Background: a brake piston is pushed out of its cylinder by fluid, and nothing but its seal pulls it back.

Requirements:
- Seal a 25.92 mm polished piston in a 26 mm bore at up to 70 bar.
- Sit in a groove 30.2 mm in diameter and 3.5 mm wide. Its edge on the bore's open side has a 0.5 mm chamfer.
- Grip the piston, flex with it under pressure, and draw it back a few tenths of a millimetre on release.
- Let the piston slip through when it must advance further, as the pads wear.
- Leave room in the groove for swelling in hot glycol fluid (DOT 4).
- Go in by hand through the bore.
- 40,000 a year, two in each caliper.

Drawing the piston back takes a seal that grips over a broad face and shears, so the section is oblong, not round: 2.4 mm radially by 2.65 mm wide. It is compression moulded in EPDM, which suits glycol fluid.

Free, the ring is 30.2 mm outside, like its groove, and 25.4 mm inside. The piston leaves (30.2 - 25.92) / 2 = 2.14 mm, so the rubber is squeezed by 0.26 / 2.4 = 11%. That gives the grip.

Squeezed, the section spreads to about 2.4 x 2.65 / 2.14 = 3.0 mm. In the 3.5 mm groove that leaves 0.5 mm for swelling, and the groove is about 84% full. A ring as wide as the groove would have no such room, and would jam the piston when hot.

Under pressure the inner edge moves with the piston into the groove's chamfer. When the pressure falls, the rubber recovers and takes the piston back.

The model, in CadQuery:

```python
"""Pressure seal. A ring of oblong section, drawn free: the piston squeezes it by 11%, and its groove leaves it room to swell in hot fluid."""

import cadquery as cq

SEAL_GROOVE = (30.2, 5.5, 3.5)
SEAL = (25.4, 2.65)

outer, inner, width = SEAL_GROOVE[0] / 2, SEAL[0] / 2, SEAL[1]

result = cq.Workplane("XY").circle(outer).circle(inner).extrude(width)
```
